- Carries the free end of a small motor's lead screw, both sideways and in thrust, at 3,000 rpm.
- Sits in a steel arm 0.6 mm thick with a 1.6 mm hole, and goes in from the screw's side.
- Datum: the arm's inner face. The screw ends in a hard 1.0 mm ball, centred 0.46 mm from that face; the screw's own end face starts at 0.54 mm.
- Thrust toward the arm: up to 1.5 N running and 4.5 N in a knock. A knock the other way can lift the ball by 0.1 mm, and it must drop back in by itself.
- Greased once, for life. The arm can reach 110 °C.
- 2,000,000 a year, with no adjustment of the fit.

Radial load and thrust can share one seat if the ball runs in a cone. A 90° cone touches the 1.0 mm ball on a ring 0.71 mm across and centres it. The ball sits 0.44 mm deep in the bearing, so after a 0.1 mm lift it is still well inside. A bore 1.1 mm across and 0.1 long, lead-in included, guards the cone's mouth.

At 110 °C acetal is out, so it is moulded in PPS-GF40. The glass may wear the pivot, which needs a life test.

The flange, 2.2 mm across and 0.4 thick, bears on the arm's inner face: 4.5 N over 1.8 mm² is 2.5 MPa. It stays 0.14 mm short of the screw's end.

The spigot is 1.54 mm across. Six small ribs reach 1.69 mm and should crush in the 1.6 mm hole, so that the fit tolerates some scatter in both parts. For that, the spigot itself must stay clear of the hole: at 1.62 mm it would be 0.02 mm larger and jam all round, even with both parts at their nominal sizes. At 1.54 mm it clears the hole by 0.03 mm a side, and only the ribs crush.

The model, in CadQuery:

```python
"""Tip bearing. z = 0 is the arm's outer face, where the spigot ends; the datum, the arm's inner face, is at z = 0.6, and the screw lies toward +z."""

import cadquery as cq

BRACKET_T = 0.6
TIP_HOLE_D = 1.6
TIP_PRESS = 0.09  # taken by its ribs
TIP_SPIGOT_D, RIB_R, RIBS = TIP_HOLE_D - 0.06, 0.12, 6  # the spigot clears the hole, so that only the ribs crush
TIP_FLANGE_D, TIP_FLANGE_T = 2.2, 0.4
PIVOT_SEAT_D, PIVOT_GUIDE = 1.1, 0.1  # a 90 degree cone behind a short bore, which keeps the ball in under a knock
LEAD_IN = 0.1

spigot, flange, seat, face = TIP_SPIGOT_D / 2, TIP_FLANGE_D / 2, PIVOT_SEAT_D / 2, BRACKET_T + TIP_FLANGE_T
bearing = (
    cq.Workplane("XZ")
    .polyline([(0, 0), (spigot - LEAD_IN / 2, 0), (spigot, LEAD_IN / 2), (spigot, BRACKET_T), (flange, BRACKET_T), (flange, face),
               (seat + LEAD_IN / 2, face), (seat, face - LEAD_IN / 2), (seat, face - PIVOT_GUIDE), (0, face - PIVOT_GUIDE - seat)])
    .close()
    .revolve(360, (0, 0), (0, 1))
)

# crush ribs, each with its lead-in
rib = (
    cq.Workplane("XZ")
    .polyline([(0, LEAD_IN / 2), (RIB_R / 3, LEAD_IN / 2), (RIB_R, 2 * LEAD_IN), (RIB_R, BRACKET_T), (0, BRACKET_T)])
    .close()
    .revolve(360, (0, 0), (0, 1))
    .val()
)
ribs = (
    cq.Workplane("XY")
    .polarArray((TIP_HOLE_D + TIP_PRESS) / 2 - RIB_R, 0, 360, RIBS)
    .eachpoint(lambda loc: rib.moved(loc))
)

result = bearing.union(ribs)
```
